A camera head finds its roll zero when a 4 x 2 mm magnet passes a Hall switch, and this part carries the magnet on the end of the turning spindle. With z along the roll axis, the magnetic steel spindle ends at z 2, is 25 mm outside with a 12 mm bore, and has two M2 threads 8 to each side and 4.5 above the axis; a retaining ring lies up to z 0.2. The fixed circuit board starts at z 11, with the switch 16 mm off the axis at 210 degrees, and a slip ring's 24 mm flange and its screws hang from it down to z 6.6, with a 6 mm rotor running into the spindle. Around the part are a 34 mm bore up to z 5 and a motor 20 mm off the axis beyond that. It turns slowly in dry gas; 200 a year.

The magnet has to sit close to the board and away from the magnetic steel, so its holder is aluminium, turned from 6061-T6 and tumbled.

A 25.05 mm register slips 1.5 mm over the spindle's end, and a 2 mm floor lies on its face. Up to z 5.5 the cup is 32 mm outside, to pass the bore. Beyond it the cup widens to 38, which brings the magnet's 16 mm radius into solid metal and still clears the motor.

The rim ends at z 8.5, and the magnet is glued flush into a 4.1 mm hole, 2.5 mm from the board. Inside, a 26 mm recess clears the slip ring's flange and nuts, and a 13 mm hole passes its rotor. The two M2 screws are countersunk. As both lie on the same side of the axis, the cup fits one way only and the zero's angle cannot be assembled wrongly. The magnet itself still fits its hole either way up, and many Hall switches answer to one pole only, so the pole that the switch needs is marked before gluing and faces the board.

The model, in build123d:

```python
"""Magnet cup. z runs along the roll axis toward the circuit board, and the spindle ends at z = 2; the cup's two screws fit one way only."""

from math import cos, radians, sin
from build123d import *

SIDES = (-1, 1)
UP = (0, 0, 1)
CLEAR = {2: 2.2, 2.5: 2.7, 3: 3.4, 4: 4.5, 5: 5.5, 6: 6.6, 8: 8.5}
SUNK_HEAD = 2.24  # ISO 10642: head over thread diameter
CARRIER_WALL = 5
HOME_R, HOME_ANGLE, MAGNET_D, MAGNET_L, CUP_D, CUP_WEB, CUP_FACE = 16, 210, 4, 2, 38, 2, 8.5
HOME_MAGNET = tuple(HOME_R * f(radians(HOME_ANGLE)) for f in (cos, sin))
CUP_SCREWS = [(s * 8, 4.5) for s in SIDES]
SPINDLE_BORE = 12
SPINDLE_END = 2
MAGNET_CUP = [(25.05, SPINDLE_END - 1.5, 0.3), (32, SPINDLE_END - 1.5, 0.3), (32, CARRIER_WALL + 0.5), (CUP_D, CARRIER_WALL + 0.5), (CUP_D, CUP_FACE, 0.3), (26, CUP_FACE), (26, SPINDLE_END + CUP_WEB),
              (SPINDLE_BORE + 1, SPINDLE_END + CUP_WEB), (SPINDLE_BORE + 1, SPINDLE_END), (25.05, SPINDLE_END)]


def chamfered(section):
    """The half section as (radius, z) points, its chamfers cut."""
    points, out = [Vector(c[0] / 2, c[1]) for c in section], []
    for k, (p, corner) in enumerate(zip(points, section)):
        ends = [p + (points[j % len(points)] - p).normalized() * corner[2] for j in (k - 1, k + 1)] if len(corner) > 2 else [p]
        out += [(round(q.X, 4), round(q.Y, 4)) for q in ends]
    return out


def revolved(section):
    return Solid.revolve(Face(Wire.make_polygon([(r, 0, z) for r, z in chamfered(section)])), 360, Axis.Z)


def at(point, way=UP, x=None):
    return Plane(origin=point, z_dir=way, x_dir=x).location


def bores(points, way, section):
    """Cuts a turned section at each point; way looks out of the face."""
    tool = revolved([(0, section[0][1]), *section] + ([(0, section[-1][1])] if section[-1][0] else []))
    add([at(p, way) * tool for p in points], mode=Mode.SUBTRACT)


def drilled(points, way, d, deep):
    bores(points, way, [(d, 0), (d, -deep)])


def countersunk(points, way, d, deep):
    bores(points, way, [(d * SUNK_HEAD, 0), (CLEAR[d], (CLEAR[d] - d * SUNK_HEAD) / 2), (CLEAR[d], -deep)])


with BuildPart() as cup:
    add(revolved(MAGNET_CUP))
    drilled([(*HOME_MAGNET, CUP_FACE)], UP, MAGNET_D + 0.1, MAGNET_L)
    countersunk([(x, y, SPINDLE_END + CUP_WEB) for x, y in CUP_SCREWS], UP, 2, CUP_WEB)

result = cup.part
```
